When a spraying drone is packed, each folded arm must be caught and held at the next arm's hinge, then come free with a pull by hand. This part does both. Quantity: 1,200 a year.

Datum: on the mounting face, under the arm's axis at the hinge; z up, the part is mounted from below, mm.

- Mounting face: x ±6, y 0 to 20, with M3 threads at (0, 7) and (0, 15.5), 6 deep.
- What it catches: a metal ear 5.25 thick, underside at z = 0.3. Its outer face starts at (-3.7, 52.3) and runs back toward (-18, 67.7). Beside its inner face the space is free up to z = 4.5, beside its outer face up to z = 5.8.
- The ear arrives square to its faces, toward -x and -y. A sagging arm may bring it in up to 1.5 low.
- It must be stopped there, and released by 15 to 40 N.
- Outdoor use, dust and crop chemicals.

The job is a spring, a hook and a stop, which one moulding in glass-filled nylon can combine.

A tongue 2.5 mm thick runs out from the mounting face to y = 68.5. Its root is 4 mm thick under the two screws, so it bends beyond them, over about 40 mm.

On top is a barb 2.8 mm high, lying along the ear. The ear's underside is at 0.3 mm, so the tongue dips 2.5 mm to let it pass, or 4 mm if the arm sags by 1.5. The strain is then 3 x 2.5 x 4 / (2 x 40²) = 0.9%, which this nylon takes repeatedly.

The entry ramp is 25 degrees and starts 1.5 mm below the face, so that a sagging arm still rides up: an ear that comes in 1.5 low is at 1.2 mm below. This sets the tongue's length. If it ended at y = 67, its rounded corner would cut the ramp off at 1.1 mm below, and that ear would butt against the edge; an end at 68.5 gives the full ramp. The holding side is 40 degrees: steep enough to hold, but it lets go at an estimated 25 N, to be tested. With the arm 1.5 low the pull grows with the dip, to about 25 x 4 / 2.5 = 40 N. That is the most allowed, so the test must cover it too.

A stop 5 mm high, braced by a rib, meets the ear's outer face. Between barb and stop the ear has 0.2 mm of play.

The model, in FreeCAD:

```python
"""Arm rest. A sprung tongue: the heel of the folded neighbour's motor pod (the ear in the brief) rides over its barb and meets its stop, and about 25 N pulls it out again."""

from math import radians, tan

import FreeCAD as App
import Part
from FreeCAD import Vector

ROTOR_R = 700  # centre to each rotor axis
FOLD_R = 333  # centre to each fold
FOLD_ANGLE = 137  # there the pod's heel meets the stop on the next arm's rest
CLEAR = {3: 3.4, 4: 4.5, 5: 5.5}  # clearance holes
PIN_Y = -32
REST_T, REST_ROOT_T, REST_SCREWS_Y, REST_PAD_Y = 2.5, 4, (7, 15.5), 20
REST_PLAN = [(-8, 1), (8, 1), (8, 68.5), (-6, 68.5), (-13, 58), (-14, 44), (-8, 32)]  # long enough that the rounded corner spares the ramp's foot
BARB_H, BARB_FLANK, BARB_RAMP, BARB_DROP = 2.8, 40, 25, 1.5  # on the rest's top; the ramp starts low, for a sagging arm
REST_STOP_X, REST_STOP_L, REST_STOP_H, REST_STOP_RIB = 39, 10, 5, 10  # along the folded pod
CLAMP_SLIT = 1.5
EAR_W = 12
Z = Vector(0, 0, 1)


def polygon(points):
    """A flat face with the given corners."""
    return Part.Face(Part.makePolygon(points + points[:1]))


def outline(left, front, right, back, z, radius=0):
    """A level rectangular wire, with rounded corners if a radius is given."""
    if not radius:
        points = [Vector(right, back, z), Vector(left, back, z), Vector(left, front, z), Vector(right, front, z)]
        return Part.makePolygon(points + points[:1])
    centres = [
        (right - radius, back - radius),
        (left + radius, back - radius),
        (left + radius, front + radius),
        (right - radius, front + radius),
    ]
    arcs = [Part.makeCircle(radius, Vector(x, y, z), Z, 90 * i, 90 * i + 90) for i, (x, y) in enumerate(centres)]
    sides = [Part.makeLine(a.Vertexes[-1].Point, b.Vertexes[0].Point) for a, b in zip(arcs, arcs[1:] + arcs[:1])]
    return Part.Wire([edge for pair in zip(arcs, sides) for edge in pair])


def peg(d, height, draft, y):
    """A drafted core pin from the rest's top downward."""
    tip = d / 2 - height * tan(radians(draft))
    return Part.makeCone(tip, d / 2, height, Vector(0, y, -height))


FOLDED_POD = (
    App.Placement(Vector(-FOLD_R, 0, 0), App.Rotation(Z, 90))
    * App.Placement(Vector(FOLD_R, PIN_Y, 0), App.Rotation(Z, -FOLD_ANGLE))
    * App.Placement(Vector(ROTOR_R - FOLD_R, -PIN_Y, 0), App.Rotation())
)


def rest_slab(top, bottom):
    """A layer between two heights that follows the barb, which lies along the folded pod."""
    foot = -CLAMP_SLIT / 2 - 0.2
    crest = foot + BARB_H / tan(radians(BARB_FLANK))
    toe = crest + 1 + (BARB_H + BARB_DROP) / tan(radians(BARB_RAMP))
    line = [(-150, 0), (foot, 0), (crest, BARB_H), (crest + 1, BARB_H), (toe, -BARB_DROP), (150, -BARB_DROP)]
    profile = polygon([Vector(-200, y, z + top) for y, z in line] + [Vector(-200, y, z + bottom) for y, z in line[::-1]])
    return profile.extrude(Vector(400, 0, 0)).transformed(FOLDED_POD.toMatrix())


def rest_stop():
    """The stop and its rib, drafted, in the folded pod's frame."""
    draft = tan(radians(4))
    inset = REST_STOP_H * draft
    left, right = REST_STOP_X - REST_STOP_L / 2, REST_STOP_X + REST_STOP_L / 2
    front, back = -EAR_W / 2 - REST_STOP_RIB, -EAR_W / 2
    block = Part.makeLoft([
        outline(left, front, right, back, 0),
        outline(left + inset, front + inset, right - inset, back - inset, REST_STOP_H),
    ], True, True)

    # the space beside the rib, whose inner corner widens upward as a cone
    x, y = REST_STOP_X - REST_T / 2, back - REST_T
    x0, y0 = x - REST_STOP_L, y - REST_STOP_RIB
    rise = 2 * REST_STOP_H
    lean = rise * draft
    behind = polygon([Vector(x0, y0, 0), Vector(x0, y, 0), Vector(x0, y + lean, rise), Vector(x0, y0, rise)])
    beside = polygon([Vector(x0, y0, 0), Vector(x, y0, 0), Vector(x + lean, y0, rise), Vector(x0, y0, rise)])
    corner = Part.makeCone(0, lean, rise, Vector(x, y, 0), Z, 90)
    space = behind.extrude(Vector(x - x0, 0, 0)).multiFuse([beside.extrude(Vector(0, y - y0, 0)), corner])
    other = space.mirror(Vector(REST_STOP_X, 0, 0), Vector(1, 0, 0))
    return block.cut(space).cut(other).removeSplitter()


plan = polygon([Vector(x, y, -10) for x, y in REST_PLAN]).extrude(Vector(0, 0, 20))
plan = plan.makeFillet(2, [e for e in plan.Edges if abs(e.CenterOfMass.z) < 1e-6])
rest = plan.common(rest_slab(0, -REST_T))

(left, front), (right, _) = REST_PLAN[:2]
inset = (REST_ROOT_T - REST_T) * tan(radians(5))
pad = Part.makeLoft([
    outline(left, front, right, REST_PAD_Y, -REST_T, 2),
    outline(left + inset, front + inset, right - inset, REST_PAD_Y - inset, -REST_ROOT_T, 2 - inset),
], True, True)
stop = rest_stop().transformed(FOLDED_POD.toMatrix())
rest = rest.fuse(pad).fuse(stop).removeSplitter()

for y in REST_SCREWS_Y:
    rest = rest.cut(peg(CLEAR[3] + 0.1, REST_ROOT_T, 0.7, y))

result = rest
Part.show(result)
```
